A painting robot's upper arm is a hollow casting with cables inside. Fitters reach them through a long window, and this part shuts it. Positions are from the window's centre, y along the arm, in mm.

- Window: 106 × 660, corners R30.
- M6 threads in the land round it at (±80, ±347), (±66, ±175) and (±66, 0).
- Between land and cover lies a 2 mm sponge gasket, with spacers that hold it at 1.3 mm.
- A strap 192 wide and 56 long, corners R8, lies on the cover at each end, centred on y = ±347. It shares the end screws.
- The arm's flat side is 220 wide at its narrow end.
- Inside pressure: up to 620 Pa above the booth.
- Overspray and solvent wiping outside; hands touch the edge at service.
- 400 covers a year.

Pressure hardly loads this cover: 620 Pa over 0.07 m² is 43 N. The gasket matters more, because it pushes the plate up between screws that stand up to 175 mm apart. A flat 4 mm sheet of 5052 is stiff enough for a sponge and needs no ribs or folded rim. The alloy stands solvent wiping without paint.

The outline follows the screws. Along the window it is 156 mm wide, which leaves 25 mm of plate on each side for the gasket. At both ends it widens to 192 mm over 56 mm, the straps' own size, so that strap and cover end flush. Overall length is 750 mm.

At 400 a year a laser cuts the outline and the ten 6.6 mm holes with no tooling. A chamfer mill then breaks the outer edge by 0.5 mm on the outside face for the fitter's hands. That alone would leave the rim on the gasket's side sharp from the laser, and fingers hook under it when the cover comes off, so the plate is turned over and that rim is broken all round by 0.3 mm as well.

CAD program (FreeCAD, mm):

```python
"""Side cover. Here y counts from the arm's shoulder axis, so the window's centre lies at y = 715. The face at z = 0 lies on the gasket."""

import FreeCAD as App
import Part
from FreeCAD import Vector

EDGE = 0.5  # the break on plates
CLEAR = {6: 6.6}


def both_x(*points):
    return [(side * x, y) for x, y in points for side in ((1, -1) if x else (1,))]


COVER = 4
GASKET_SIDE_EDGE = 0.3  # the break on the rim that fingers hook under
start, end, half, strap, strap_long = 340, 1090, 78, 96, 56
SIDE_COVER_SCREWS = both_x((80, 368), (66, 540), (66, 715), (66, 890), (80, 1062))

right = [(strap, start), (strap, start + strap_long), (half, start + strap_long),
         (half, end - strap_long), (strap, end - strap_long), (strap, end)]
corners = [Vector(x, y, 0) for x, y in right + [(-x, y) for x, y in right[::-1]]]

cover = Part.Face(Part.makePolygon(corners + corners[:1])).extrude(Vector(0, 0, COVER))
cover = cover.makeFillet(8, [e for e in cover.Edges if e.BoundBox.ZLength > COVER / 2])
cover = cover.makeChamfer(EDGE, [e for e in cover.Edges if e.CenterOfMass.z > COVER - 0.01])
cover = cover.makeChamfer(GASKET_SIDE_EDGE, [e for e in cover.Edges if e.CenterOfMass.z < 0.01])

screws = [Part.makeCylinder(CLEAR[6] / 2, COVER + 2, Vector(x, y, -1)) for x, y in SIDE_COVER_SCREWS]

result = cover.cut(screws)
Part.show(result)
```
